Each wheel of a six-wheeled load carrier (1,050 kg laden) is carried and driven by this part. Distances are along the axle from the wheel's seating face.

- Wheel: 60.2 mm centre bore, four knurled M10 studs on a 110 mm circle, pressed in from behind.
- Brake disc: 70.2 mm bore, its outer face 10 mm behind the datum, held by four M8 screws from behind on a 100 mm circle, midway between the studs.
- Bearing: 30 mm bore, from 29 to 61 mm behind. The part must draw out of it by hand.
- Drive shaft: 22 mm spline with 16 teeth. Its shoulder bears on the bearing's inner end, and its M18 nut and washer pull up 8 mm in front of the datum.
- The brake caliper leaves a 140 mm circle free.
- Loads: 2.7 kN sideways at the ground, 318 mm below the axle; 550 Nm drive torque.
- Mud and salt water.
- 180 a year.

The weak section is fixed by the neighbours: 30 mm outside for the bearing, 22 mm inside for the spline. The side force bends it with 2.7 × 0.318 = 859 Nm. On 1,884 mm³ that is 456 MPa, and about 520 with the drive torque's shear, if the shaft inside takes no share. Plain structural steel would then yield, and so would soft 42CrMo4, so I use 42CrMo4 quenched and tempered to a yield point of at least 650 MPa, 1.25 times the 520.

It is rough-turned from bar before it is hardened, because the full bar would not harden through to the thin seat. Then it is finished in two chuckings, and the spline is broached right through. The bearing seat is ground to between 29.98 and 29.99 mm. The bearing's bore may be 0.01 mm under 30 mm, so this is a sliding fit that still draws out by hand. It ends 0.5 mm short of the bearing's inner end, so the shaft's shoulder meets the bearing rings and not the hub. A 40 mm shoulder backs the bearing's outer end. The bending is worst at the corner between seat and shoulder, and a crack could start there if it were sharp. So the corner has a 0.5 mm radius, ground with the seat; the bearing's 0.5 mm chamfer clears it.

The flange is 136 mm across and 10 mm thick, inside the caliper's circle. A 60 mm pilot, 8 mm high, centres the wheel, and a 69.8 mm step behind the flange centres the disc. The stud holes are 10.3 mm for the knurls. Powder coat covers the rest. The fits, the threads and the clamped faces under wheel, disc, bearing and washer are masked, because coat there would creep and let the nuts slacken.

CAD program (OpenSCAD, mm):

```openscad
// Hub.

$fn = 192;
eps = 0.01;

// hub face 4 x 110, M10
HUB_X = 508;
STUD_CIRCLE = 110;
STUDS = 4;
HUB_FLANGE_D = 136;
HUB_FLANGE_T = 10;
HUB_PILOT_D = 60;
HUB_PILOT_H = 8;
DISC_SEAT_D = 70;
STUD_HOLE = 10.3;
DISC_CIRCLE = 100;
DISC_HOLE = 8;
BEARING_X = 447;
BEARING_ID = 30;
BEARING_W = 32;
HUB_SEAT = BEARING_ID - 0.01;  // upper limit, ground to 29.98-29.99: the nut clamps the inner rings, and with it off the hub draws out by hand
SHOULDER_D = 40;
CORNER_R = 0.5;  // the corner between seat and shoulder is ground with the seat; the bearing's 0.5 chamfer clears it
SPLINE_D = 22;
SPLINE_ROOT = 19.5;
SPLINE_TEETH = 16;

HUB_SHOULDER = BEARING_X + BEARING_W - HUB_X;
HUB_END = HUB_SHOULDER - BEARING_W + 0.5;  // short of the bearing's face, so that the nut clamps the inner rings

HUB_FRONT = [
    [HUB_FLANGE_D / 2, -0.5],
    [HUB_FLANGE_D / 2 - 0.5, 0],
    [HUB_PILOT_D / 2, 0],
    [HUB_PILOT_D / 2, HUB_PILOT_H - 1],
    [HUB_PILOT_D / 2 - 1, HUB_PILOT_H]
];
HUB_BACK = [
    [HUB_SEAT / 2 - 1, HUB_END],
    [HUB_SEAT / 2, HUB_END + 1],
    for (a = [180:-15:90])
        [HUB_SEAT / 2 + CORNER_R * (1 + cos(a)), HUB_SHOULDER - CORNER_R * (1 - sin(a))],
    [SHOULDER_D / 2, HUB_SHOULDER],
    [SHOULDER_D / 2, -22],
    [SHOULDER_D / 2 + 6, -16],
    [DISC_SEAT_D / 2 - 0.6, -16],
    [DISC_SEAT_D / 2 - 0.1, -15.5],
    [DISC_SEAT_D / 2 - 0.1, -HUB_FLANGE_T],
    [HUB_FLANGE_D / 2 - 0.5, -HUB_FLANGE_T],
    [HUB_FLANGE_D / 2, 0.5 - HUB_FLANGE_T]
];

// Holes through the flange, evenly spaced on a circle.
module flange_holes(circle_d, count, d, start = 45) {
    for (k = [0:count - 1])
        rotate([0, 0, start + 360 * k / count])
            translate([circle_d / 2, 0, -HUB_FLANGE_T - eps])
                cylinder(d = d, h = HUB_FLANGE_T + 2 * eps);
}

module serration() {
    polygon([
        for (k = [0:2 * SPLINE_TEETH - 1])
            let (r = (k % 2 == 1 ? SPLINE_ROOT : SPLINE_D) / 2, a = 180 * k / SPLINE_TEETH)
                [r * cos(a), r * sin(a)]
    ]);
}

difference() {
    rotate_extrude()
        polygon(concat([[0, HUB_END]], HUB_BACK, HUB_FRONT, [[0, HUB_PILOT_H]]));

    translate([0, 0, HUB_END - eps])
        linear_extrude(height = HUB_PILOT_H - HUB_END + 2 * eps)
            serration();

    flange_holes(STUD_CIRCLE, STUDS, STUD_HOLE);
    flange_holes(DISC_CIRCLE, STUDS, DISC_HOLE, start = 0);
}
```
